- Holder for a robot's teach pendant on the side of a control cabinet. People take the pendant out and drop it back with one hand.
- Pendant: 260 mm wide, 165 mm high, 42 mm thick, 1 kg. Its screen starts 62 mm above its lower edge, and an 8 mm lead leaves at one side.
- The cabinet's wall is upright 2 mm sheet, flat, and must stay closed against dust.
- Load: the pendant, and now and then a hand pulling down on the front edge with 100 N.
- Workshop air with grinding dust, which should not collect inside.
- 100 a year, one with each cabinet.

The pendant needs a shelf, a back and a low front, which is one strip of sheet with two bends. I use 2 mm DC01, 200 mm wide, cut by laser, folded and painted.

The trough is 49 mm deep inside for a 42 mm pendant, so it drops in without aiming. The front lip is 35 mm high and covers only the lowest 33 mm, well below the screen. The ends are open: the pendant stands out 30 mm on each side for the hand, its lead is free, and dust can be wiped out.

The back rises 225 mm. Its two M5 screws, 120 mm apart, sit 38 mm above the resting pendant. They go into rivet nuts in the cabinet's thin wall. The pendant must rise 33 mm to pass the lip. On a back of 195 mm the heads would sit only 8 mm above it, and its back would slide over them and be scratched. With 30 mm more, the heads stay 5 mm clear until the pendant is over the lip.

A 100 N pull on the front edge gives 5 N m at the rear bend. Over 200 x 2 mm that is 38 MPa, far below yield.

The lip's two upper corners are just where a hand reaches for the pendant, and square ones could cut it. They are rounded to a radius of 10 mm, and all edges are deburred before the holster is painted.

The model, in FreeCAD:

```python
"""Pendant holster, with its back on z = 0: z looks out of the cabinet's wall, y looks up, and the origin is midway between the screws."""

import math

import FreeCAD as App
import Part
from FreeCAD import Vector

CLEAR = {3: 3.4, 4: 4.5, 5: 5.5, 6: 6.6, 8: 9, 10: 11, 12: 13.5, 16: 17.5}  # ISO 273 medium
CABINET_T = 2
HOLSTER_SCREWS = (120, 0)

WIDTH = 200
TOP, LIP, BOTTOM, DEPTH = 15, -175, -210, 53
INNER_R = CABINET_T
OUTER_R = INNER_R + CABINET_T
BEND_Y = BOTTOM + OUTER_R
BACK_Z, FRONT_Z = OUTER_R, DEPTH - OUTER_R  # the bends' centres


def at(y, z):
    """A point of the profile, on the holster's side at -x."""
    return Vector(-WIDTH / 2, y, z)


def line(a, b):
    return Part.LineSegment(at(*a), at(*b)).toShape()


def bend(z, radius, way):
    """A quarter circle about (BEND_Y, z), from its end at +z or -z to its end at -y."""
    c = radius * math.sqrt(0.5)
    return Part.Arc(at(BEND_Y, z + way * radius), at(BEND_Y - c, z + way * c), at(BEND_Y - radius, z)).toShape()


profile = [
    line((LIP, DEPTH), (BEND_Y, DEPTH)),
    bend(FRONT_Z, OUTER_R, 1),
    line((BOTTOM, FRONT_Z), (BOTTOM, BACK_Z)),
    bend(BACK_Z, OUTER_R, -1),
    line((BEND_Y, 0), (TOP, 0)),
    line((TOP, 0), (TOP, CABINET_T)),
    line((TOP, CABINET_T), (BEND_Y, CABINET_T)),
    bend(BACK_Z, INNER_R, -1),
    line((BOTTOM + CABINET_T, BACK_Z), (BOTTOM + CABINET_T, FRONT_Z)),
    bend(FRONT_Z, INNER_R, 1),
    line((BEND_Y, DEPTH - CABINET_T), (LIP, DEPTH - CABINET_T)),
    line((LIP, DEPTH - CABINET_T), (LIP, DEPTH)),
]
holster = Part.Face(Part.Wire(profile)).extrude(Vector(WIDTH, 0, 0))

# the lip's upper corners, where a hand reaches for the pendant
corners = [
    e for e in holster.Edges
    if abs(e.CenterOfMass.y - LIP) < 0.01 and abs(abs(e.CenterOfMass.x) - WIDTH / 2) < 0.01
]
holster = holster.makeFillet(10, corners)

for x in (-HOLSTER_SCREWS[0] / 2, HOLSTER_SCREWS[0] / 2):
    holster = holster.cut(Part.makeCylinder(CLEAR[5] / 2, CABINET_T + 2, Vector(x, 0, -1)))

result = holster
Part.show(result)
```
